The mirror housing of a laser welding head is open on one side, where a mirror insert is put in. We need its closure, which also keeps the insert from backing out.

- The housing is anodised aluminium. Its face is 60 mm high and 66 mm long. From the opening's centre it reaches 30 mm up, down and to one side, and 36 mm to the other, where a steel bracket stands out past it. These lengths include the 2 mm rounding of its two upright edges.
- The opening is 52.5 mm across; the insert's collar lies flush in it. The insert is hollow, and the small part of the 2 kW beam that its mirror lets through falls on this part.
- M5 threads at (−23, −23) and (23, 23) mm are free for this part.
- At the other two corners lie sunk screw heads in 10 mm counterbores. They must be covered too.
- No laser light may get out, no weld dust in. Sealant is allowed.
- It comes off only for optical service. 200 a year.

The load is small: the part has to lie flat, be opaque, keep a collar in place and stop the light that the mirror lets through. At 0.5%, usual for such a mirror, that is 10 W. Even if a 4 mm aluminium plate takes up all of it, its middle gets less than 5 °C warmer than the metal at the opening's rim. A plain plate does that. It is laser-cut from 4 mm 6061, thick enough to stay flat between two screws on one diagonal, and anodised like the housing.

At 60 × 60 mm it covers the opening and both sunk screw heads, ends flush with three edges of the face, and stays 6 mm clear of the bracket. The corners have a 2 mm radius.

The two 5.5 mm holes leave 4.2 mm of metal to the edges. The plate has no step or groove, because the collar is already flush with the housing, and sealant closes the flat joint. So no milling is needed. On the side away from the bracket the housing's rounded edge begins 2 mm inside the plate's edge, just where the counterbore ends (23 + 5 = 28 mm from the centre). There a fillet of sealant must fill the wedge under the plate's edge.

The model, in FreeCAD:

```python
"""Splitter cover: the plate that closes the mirror housing.

The opening's centre lies at y = -158, z = -58, and the housing's face at x = -30; the plate lies on its -X side.
Y runs toward the bracket, and Z up.
"""

import FreeCAD as App
import Part
from FreeCAD import Vector

CLEARANCE = {3: 3.4, 4: 4.5, 5: 5.5, 6: 6.6, 8: 9, 10: 11, 12: 13.5, 16: 17.5}


def grid(us, vs):
    return [(u, v) for u in us for v in vs]


def clear(m, seat, far, points):
    """Clearance holes from the face that the heads bear on to the far face."""
    return [Part.makeCylinder(CLEARANCE[m] / 2, far - seat, Vector(seat, y, z), Vector(1, 0, 0)) for y, z in points]


NOZZLE = (0, -158)
BEAM_Z = -58
HEAD_HALF = 30
HEAD_COVER = 4


def around(centre, du, dv):
    return grid((centre[0] - du, centre[0] + du), (centre[1] - dv, centre[1] + dv))


SPLITTER_CORNERS = around((NOZZLE[1], BEAM_Z), 23, 23)
SPLITTER_SCREWS = clear(5, -HEAD_HALF - HEAD_COVER, -HEAD_HALF, SPLITTER_CORNERS[::3])

cover = Part.makeBox(
    HEAD_COVER, 2 * HEAD_HALF, 2 * HEAD_HALF,
    Vector(-HEAD_HALF - HEAD_COVER, NOZZLE[1] - HEAD_HALF, BEAM_Z - HEAD_HALF),
)
cover = cover.makeFillet(2, [e for e in cover.Edges if abs(e.Length - HEAD_COVER) < 1e-6])
cover = cover.cut(SPLITTER_SCREWS)

result = cover
Part.show(result)
```
